In the base of a restaurant delivery robot, this part holds the pivot of a suspension lever and also ties two level plates together, 82 mm apart. Measured from its centre on the lower plate, the pivot axis runs along x at y = 7 and z = 40.5 mm on a 12 mm h8 pin, 70 mm long, which must neither turn nor creep out; the lever is 42 mm wide over its bushes, needs 0.5 mm of play, reaches 16 mm below and 31 mm above the pivot as it rocks, and passes through toward both +y and -y. Both plates have 6.6 mm holes at x = ±27.25, y = 0, the lower one also 4 mm pin holes at (27.25, 13) and (-27.25, -13) that set the wheels parallel, the load reaches 500 N, half the laden robot, and 8,000 are needed a year.

The lever needs two cheeks in line, open at both ends, so the natural shape is a U. I saw it from extruded 6061-T6 channel: 8,000 a year pay for the die, and only the gap's two faces and the holes remain to be machined.

- The gap is 42 + 0.5 = 42.5 mm. As extruded, a gap this wide and deep can stray by more than the 0.5 mm of play, so the die leaves 1 mm on the inner face of each wall, a gap of 40.5 mm, and both faces are milled to size. Walls centred on the plate holes come out 12 mm thick, 66.5 mm over both.
- The floor is also 12 mm, which leaves 28.5 mm under the pivot for the lever's 16.
- Both walls are reamed 12 H7 in one pass, so the pin lies true. At 500 N the bearing pressure is 500 / (2 × 12 × 12) = 1.7 MPa.
- An M6 set screw from the end face bears on the pin and stops it turning or creeping.
- Each wall has an M6 thread 14 mm deep at top and bottom, so the stand is also the pillar between the plates.
- Two 4 mm holes, 16 mm deep and on opposite corners, take the locating pins.

The length of 42 mm keeps metal round pivot, screws and pins.

The model, in OpenSCAD:

```openscad
// Pivot stand. A length of channel between chassis and equipment plate, reamed in line; its pivot lies toward +y.

$fn = 96;
eps = 0.01;

PITCH = [[2, 0.4], [3, 0.5], [4, 0.7], [5, 0.8], [6, 1], [8, 1.25]];  // metric coarse threads
CHASSIS_Z = 38;
CHASSIS_T = 4;
CHASSIS_TOP = CHASSIS_Z + CHASSIS_T;
SHELF_Z = 124;
CHAMFER = 0.5;
WHEEL_D = 165;
AXLE_Z = WHEEL_D / 2;
PIVOT_Y = 85;
PIVOT_D = 12;
PIVOT_PLAY = 0.5;
LEVER_W = 40;
BUSH_T = 1;
STAND_WALL = 12;
STAND_L = 42;
STAND_Y = 78;
STAND_THREAD = 14;
STAND_GAP = LEVER_W + 2 * BUSH_T + PIVOT_PLAY;
STAND_SCREW_X = (STAND_GAP + STAND_WALL) / 2;
// spring pins, which set the wheels parallel
DOWEL_D = 4;
DOWEL_L = 16;
DOWEL_Y = 13;
DOWN = [180, 0, 0];
BACK = [-90, 0, 0];

// A blind tapped hole that goes down from z = 0: thread, the tap drill's run-out and its point.
module tapped(d, depth) {
    pitch = lookup(d, PITCH);
    core = (d - pitch) / 2;
    floor_z = depth + 3 * pitch;
    rotate_extrude()
        polygon([
            [0, eps], [d / 2, eps], [d / 2, -depth], [core, -depth],
            [core, -floor_z], [0, -floor_z - 0.6 * core]
        ]);
}

// An H7 bore along z, about the origin, with a lead-in at each end.
module reamed(d, length) {
    r = d / 2;
    mouth = r + CHAMFER + eps;
    end = length / 2 + eps;
    rotate_extrude()
        polygon([
            [0, -end], [mouth, -end], [r, -length / 2 + CHAMFER],
            [r, length / 2 - CHAMFER], [mouth, end], [0, end]
        ]);
}

// A plain hole that goes down from z = 0.
module hole(d, depth) {
    translate([0, 0, -depth])
        cylinder(d = d, h = depth + eps);
}

height = SHELF_Z - CHASSIS_TOP;
pivot = [PIVOT_Y - STAND_Y, AXLE_Z - CHASSIS_TOP];

difference() {
    translate([-STAND_GAP / 2 - STAND_WALL, -STAND_L / 2, 0])
        cube([STAND_GAP + 2 * STAND_WALL, STAND_L, height]);
    translate([-STAND_GAP / 2, -STAND_L / 2 - eps, STAND_WALL])
        cube([STAND_GAP, STAND_L + 2 * eps, height]);
    translate([0, pivot[0], pivot[1]])
        rotate([0, 90, 0])
            reamed(PIVOT_D, STAND_GAP + 2 * STAND_WALL);
    for (s = [-1, 1]) {
        translate([s * STAND_SCREW_X, 0, height])
            tapped(6, STAND_THREAD);
        translate([s * STAND_SCREW_X, 0, 0])
            rotate(DOWN)
                tapped(6, STAND_THREAD);
        translate([s * STAND_SCREW_X, s * DOWEL_Y, 0])
            rotate(DOWN)
                hole(DOWEL_D, DOWEL_L);
    }
    translate([STAND_SCREW_X, STAND_L / 2, pivot[1]])
        rotate(BACK)
            hole(6, STAND_L / 2 - pivot[0]);  // M6, for the set screw
}
```
